- Sits in the open front end of a steel channel inside a handbrake's grip. It guides the release rod and gives the button's spring a seat.
- Channel end: 14 mm wide and 19 mm high outside, 3 mm sheet, one long side open, where the flanges' edges slope in by 1 mm over the last 4 mm; inside corners have a 2.5 mm radius.
- Rod: glass-filled nylon (PA6-GF30), 9.4 × 4 mm, centred in the channel's outside section, sliding 6 mm.
- Spring: 13 mm outside diameter, pressing toward the channel with 15 to 23 N at all times.
- The grip is pushed on over the channel afterwards, and must not catch on this part. Its ribs touch only the channel's flat outer faces and the flanges' edges; it stays about 3 mm clear of the bends.
- No lubrication is planned; -30 to 80 °C.
- Quantity: 300,000 a year.

The spring always pushes this piece into the channel, so it needs no clip or screw, only a plug and a flange.

The plug is 10 × 12.6 mm and 3 mm deep. It sits 0.2 mm clear of the web and of each flange, with corners rounded to pass the channel's bends. The flange is 2.5 mm thick and covers the channel's end, so the spring's load goes straight into steel. At 13.6 × 18.6 mm it stays 0.2 mm inside the channel's 14 × 19 mm on every side. At the open side it stands 0.8 mm proud of the flanges' sloped ends, but the grip's ribs have sloped starts of their own, which pass it about 1 mm clear. Its two corners by the web stand 1.2 mm proud of the channel's bends, which have a 5.5 mm radius outside, but the grip is about 3 mm clear of the bends and slides past.

The rod's hole is 4.4 × 9.8 mm, 0.2 mm clear all round. It runs through plug and flange, 5.5 mm in all, which helps to keep the rod straight.

Acetal slides dry against nylon. The rod's glass fibres wear it faster than plain nylon would, so the lever's endurance test must also show that the hole doesn't wear too wide. The mould parts under the flange and needs no slide.

CAD program (CadQuery, mm):

```python
"""Rod guide. A plug in the channel's end: the release rod slides through it, and the spring holds it in."""

import cadquery as cq

ARM_T, ARM_R = 3, 2.5
WEB_Z = -4
CHANNEL_Z = ARM_T - WEB_Z
CHANNEL_TIP = 9.5
BAR_H = 9.4
BAR_T = 4
GUIDE_T = 2.5
PLUG_L = 3
PLUG_W = 10

plug = (
    cq.Workplane("XY")
    .center(-WEB_Z - 0.2 - PLUG_W / 2, 0)
    .rect(PLUG_W, 2 * (CHANNEL_TIP - ARM_T) - 0.4)
    .extrude(-PLUG_L)
    .edges("|Z")
    .fillet(ARM_R + 0.2)
)

slot = cq.Workplane("XY").rect(BAR_T + 0.4, BAR_H + 0.4).extrude(5, both=True)

guide = (
    cq.Workplane("XY")
    .rect(2 * CHANNEL_Z - 0.4, 2 * CHANNEL_TIP - 0.4)
    .extrude(GUIDE_T)
    .edges("|Z")
    .fillet(2)
    .union(plug)
    .cut(slot)
)

result = guide
```
